On a drone's roof sits a small infrared wall sensor, and it needs a housing top, 100,000 a year. Heights count from the roof. The base plate is 25.6 x 28 mm with 6.5 mm corners, 1.2 mm thick, with an ear 5.2 mm wide standing 1.1 mm out of each long side. A 21.5 x 24 mm board has its top at 3.1 and is held by 1.4 mm screws from below at (6, -6.4) and (-6, 6.4). Four emitters, 2 mm inside the middle of each board edge, shine outward at height 4.1 through 2 mm openings; tabs on the base fill the space under those openings. One receiver, 4 mm high, stands at (0, 2) and looks up into a clear light guide 3 mm across with a 4.2 mm flange at its foot. No flash may reach the receiver directly. It works outdoors in daylight.

Stray light decides this part. I mould it in black ABS with 1.2 mm walls, and let inner screens stand right on the board. The black must be carbon black, since some black dyes let infrared through. A well of 8.8 x 6 mm surrounds the receiver, and each emitter has its own shroud, 5.4 mm wide inside. A flash then has to leave through its opening and come back from a wall.

Round side holes would need slides in the mould. I run each opening down to the rim as a notch instead, and the base's tabs close it to a 2 mm eye.

The light guide goes in from below. Its stem passes a 3.05 mm hole, and its flange stops in a 4.6 mm recess 1 mm under the top, which leaves it clear of the receiver. A low collar surrounds the stem outside. Two bosses reach down to the board with 1.1 mm pilots, so the same two screws clamp base, board and cap.

The model, in CadQuery:

```python
"""Turret cap. Opaque, with the receiver's collar on top and an eye to each side; the eyes are open to the rim"""

import math
import cadquery as cq

WALL = 1.0
SHELL = 1.2
FINE_DRAFT = 0.6  # ribs, bosses and bores
PLAY = 0.1
SMALL_PILOT, SMALL_BOSS = 1.1, 3.1
TURRET = (25.6, 28)
TURRET_R = 6.5
TURRET_EAVE, TURRET_TOP, TURRET_CROWN = 7, 9.2, (15, 18.5)
EMITTER_Z, EMITTER_D, DOME_D, DOME_Y, DOME_COLLAR = 4.1, 2, 3, 2, 5
EMITTER_IN, SHROUD, RECEIVER_WELL = 2, (5.4, 1), (8.8, 6)  # the emitters stand so far inside the board's edge, in shrouds so wide and so far behind them
TURRET_BOARD, TURRET_BOARD_Z, TURRET_SCREWS = (21.5, 24, 0.8), 2.3, [(6, -6.4), (-6, 6.4)]
TURRET_EAR = (1.1, 2.6)  # stands so far out of each side, and is twice so wide
BOARD_TOP = TURRET_BOARD_Z + TURRET_BOARD[2]


def slope(degrees):
    return math.tan(math.radians(degrees))


def sketch(size, inset, z, r):
    """A rectangle at height z, its sides moved inward and its corners rounded to r."""
    outline = cq.Sketch().rect(size[0] - 2 * inset, size[1] - 2 * inset).vertices().fillet(r)
    return outline.moved(cq.Location(cq.Vector(0, 0, z)))


def pad(x0, x1, y0, y1, z0, z1, draft):
    """A block from z0 to z1; it narrows on the way by the draft."""
    lean = (z1 - z0) * slope(draft)
    return (
        cq.Workplane("XY", origin=((x0 + x1) / 2, (y0 + y1) / 2, z0))
        .rect(x1 - x0, y1 - y0)
        .workplane(offset=z1 - z0)
        .rect(x1 - x0 - 2 * lean, y1 - y0 - 2 * lean)
        .loft(ruled=True)
    )


def boss(x, y, d, z0, z1, draft):
    """A round boss from z0, where it is d across, to z1."""
    return cq.Solid.makeCone(d / 2, d / 2 - (z1 - z0) * slope(draft), z1 - z0, cq.Vector(x, y, z0))


def turret_form(wall):
    r = TURRET_R - wall
    return (
        cq.Workplane("XY")
        .placeSketch(
            sketch(TURRET, wall, SHELL - wall, r),
            sketch(TURRET, wall + 0.15, TURRET_EAVE - 0.65 * wall, r - 0.15),
            sketch(TURRET_CROWN, 0.25 * wall, TURRET_TOP - wall, 1.5),
        )
        .loft(ruled=True)
    )


def turret_ear(front, top):
    return pad(TURRET[0] / 2 - 0.6, TURRET[0] / 2 + TURRET_EAR[0], front, TURRET_EAR[1], SHELL, top, 2)


def screen(x0, x1, y0, y1):
    """A wall round a room on the board."""
    outside = pad(x0 - WALL, x1 + WALL, y0 - WALL, y1 + WALL, BOARD_TOP, TURRET_TOP, -FINE_DRAFT)
    return outside.cut(pad(x0, x1, y0, y1, BOARD_TOP, TURRET_TOP, FINE_DRAFT))


def light_screens():
    """Walls that stand on the board: a well round the receiver, and a shroud round each emitter"""
    (length, depth), (width, behind) = RECEIVER_WELL, SHROUD
    screens = screen(-length / 2, length / 2, DOME_Y - depth / 2, DOME_Y + depth / 2)
    for k in range(4):
        back = TURRET_BOARD[k % 2] / 2 - EMITTER_IN - behind
        shroud = screen(back, TURRET[1], -width / 2, width / 2)
        screens = screens.union(shroud.rotate((0, 0, 0), (0, 0, 1), 90 * k))
    return screens.intersect(turret_form(SHELL / 2))


cap = turret_form(0)
for ear in (turret_ear(-TURRET_EAR[1], TURRET_EAVE - 0.9), turret_ear(0, TURRET_EAVE - 0.2)):
    cap = cap.union(ear).union(ear.mirror("YZ"))
cap = (
    cap.union(boss(0, DOME_Y, DOME_COLLAR + 0.2, TURRET_TOP - PLAY, TURRET_TOP + 1.1, 4))
    .union(boss(0, DOME_Y, DOME_COLLAR + 2.2, TURRET_TOP - PLAY, TURRET_TOP + 0.3, 70))
    .cut(turret_form(SHELL))
    .union(light_screens())
)

for x, y in TURRET_SCREWS:
    cap = cap.union(boss(x, y, SMALL_BOSS, BOARD_TOP, TURRET_TOP - 0.6, -FINE_DRAFT))
cap = cap.cut(cq.Workplane("XY").pushPoints(TURRET_SCREWS).circle(SMALL_PILOT / 2).extrude(TURRET_TOP - 1.3))

dome = cq.Workplane("XY", origin=(0, DOME_Y, TURRET_EAVE))
cap = cap.cut(dome.circle((DOME_D + 0.05) / 2).extrude(TURRET_TOP + 2 - TURRET_EAVE))
cap = cap.cut(dome.circle((DOME_D + 1.6) / 2).extrude(TURRET_TOP - WALL - TURRET_EAVE))

eye = (
    cq.Workplane("YZ", origin=(10.5, 0, 0))
    .moveTo(-EMITTER_D / 2 - PLAY, 0)
    .lineTo(EMITTER_D / 2 + PLAY, 0)
    .lineTo(EMITTER_D / 2, EMITTER_Z)
    .threePointArc((0, EMITTER_Z + EMITTER_D / 2), (-EMITTER_D / 2, EMITTER_Z))
    .close()
    .extrude(TURRET[1] / 2 + 1 - 10.5)
)
for a in (0, 90, 180, 270):
    cap = cap.cut(eye.rotate((0, 0, 0), (0, 0, 1), a))

result = cap
```
